A soft foam flipper, 270 mm long, is fixed to the plastic skin of an indoor robot. Two of these pieces sit in its root and hold it.

- Datum: outer face of the skin, with the axis square to it. The two axes are 36 mm apart, one above the other. The flipper stands on edge and folds forward or back; on the skin, its foam reaches at most 13 mm before the axes and 17 mm behind them.
- Skin: 4.2 mm thick, with a 5.5 mm hole on each axis, reached from inside, where a 1 mm washer lies.
- Foam is moulded round the piece. The flipper must still fold close to the skin, so nothing hard may reach more than 20 mm into it.
- Load: a knock folds the flipper with about 3 N m, many times over its life.
- Indoors, dry.
- 2,000 a year.

Foam bonds poorly to smooth metal, so the shape has to hold it. The anchor is a spool: two 16 mm flanges, each 3 mm thick, with a 9 mm neck between them that the foam fills. It is 14 mm long, which leaves the flipper soft beyond the root.

The flipper folds about the line through both anchors, so their 36 mm pitch is no lever. The forward fold is the harder one: if the foam presses on the skin at its very edge, 13 mm from that line, 3 N m pulls the two with 230 N, or 115 N each; if it presses nearer, the pull is higher. The foam bears 115 N on the outer flange's ring of 137 mm², its rounded rim included, at 0.84 MPa, or at 1.27 MPa if only the flat 90 mm² bears. Repeated knocks at that level may tear the foam, so the joint has to be tested.

An M5 thread, 8 mm deep with a closed end, takes a screw from inside the skin. A 12 mm screw engages about 6.8 mm, and no foam can run into the thread. The neck keeps 2 mm of wall round it.

All the shape is round, so it is turned from aluminium bar and parted off, then faced and tapped. The outer rim is chamfered 1.5 mm, so the anchor's end does not cut the foam. The flanges' rims beside the neck are rounded by 1 mm, because the pulled foam bears on the outer one and could tear at a square edge. Between its round and its chamfer, the outer flange keeps 0.5 mm of straight rim.

The model, in build123d:

```python
"""Flipper anchor."""

from collections import namedtuple
from functools import cache
from build123d import *

ANCHOR_D = 16
ANCHOR_NECK = 9
ANCHOR_FLANGE = 3
ANCHOR_L = 14
ANCHOR_ROUND = 1  # of the flanges' rims beside the neck, where the pulled foam bears
PITCH = {3: 0.5, 4: 0.7, 5: 0.8, 6: 1, 8: 1.25}
SUNK_HEAD = 9
DEEP_SUNK = 0.5
SINKS = {"sink": SUNK_HEAD, "deep sink": SUNK_HEAD + 2 * DEEP_SUNK}
ANCHOR = [(0, 0), (ANCHOR_D, 0), (ANCHOR_D, ANCHOR_FLANGE), (ANCHOR_NECK, ANCHOR_FLANGE), (ANCHOR_NECK, ANCHOR_L - ANCHOR_FLANGE),
          (ANCHOR_D, ANCHOR_L - ANCHOR_FLANGE), (ANCHOR_D, ANCHOR_L, 1.5), (0, ANCHOR_L)]
UP = Vector(0, 0, 1)
Bore = namedtuple("Bore", "at along d depth kind")  # kind: drill, ream, sink or deep sink (countersunk), tap, or blind (a tapped hole with a floor)


def bores(points, along, d, depth, kind="drill", z=0):
    return [Bore(Vector(point) + UP * z, along, d, depth, kind) for point in points]


def bore_tools(holes):
    tools = []
    for at, along, d, depth, kind in holes:
        profile = [(0, 0), (d, 0), (d, depth), (0, depth)]
        if kind == "blind":
            core, floor = d - PITCH[d], depth + 3 * PITCH[d]
            profile[3:] = [(core, depth), (core, floor), (0, floor + 0.3 * core)]
        if kind in SINKS:
            profile[1:2] = [(SINKS[kind], 0), (d, (SINKS[kind] - d) / 2)]
        tools.append(Solid.revolve(half_section(profile).face(), 360, Axis.Z).moved(Plane(at, z_dir=along).location))
    return tools


def chamfered(profile):
    """Corners are (diameter, z) or (diameter, z, chamfer)."""
    corners = []
    for k, (d, z, *size) in enumerate(profile):
        here = Vector(d / 2, z)
        ways = [(Vector(p[0] / 2, p[1]) - here).normalized() for p in (profile[k - 1], profile[(k + 1) % len(profile)])]
        corners += [here + way * size[0] for way in ways] if size else [here]
    return [(round(2 * p.X, 3), round(p.Y, 3)) for p in corners]


def half_section(profile):
    with BuildSketch(Plane.XZ) as section:
        Polygon(*[(d / 2, z) for d, z in chamfered(profile)], align=None)
    return section.sketch


def turned(profile, holes=()):
    with BuildPart() as piece:
        revolve(half_section(profile), Axis.Z)
        if holes:
            add(bore_tools(holes), mode=Mode.SUBTRACT)
    return piece.part


ANCHOR_HOLES = bores([(0, 0)], UP, 5, 8, "blind")


@cache
def make_flipper_anchor():
    """The foam fills its neck."""
    with BuildPart() as anchor:
        add(turned(ANCHOR, ANCHOR_HOLES))
        _, *rims, _ = ShapeList(edge for edge in anchor.edges() if edge.length > 3 * ANCHOR_D).sort_by(Axis.Z)
        fillet(rims, ANCHOR_ROUND)
    return anchor.part


result = make_flipper_anchor()
```
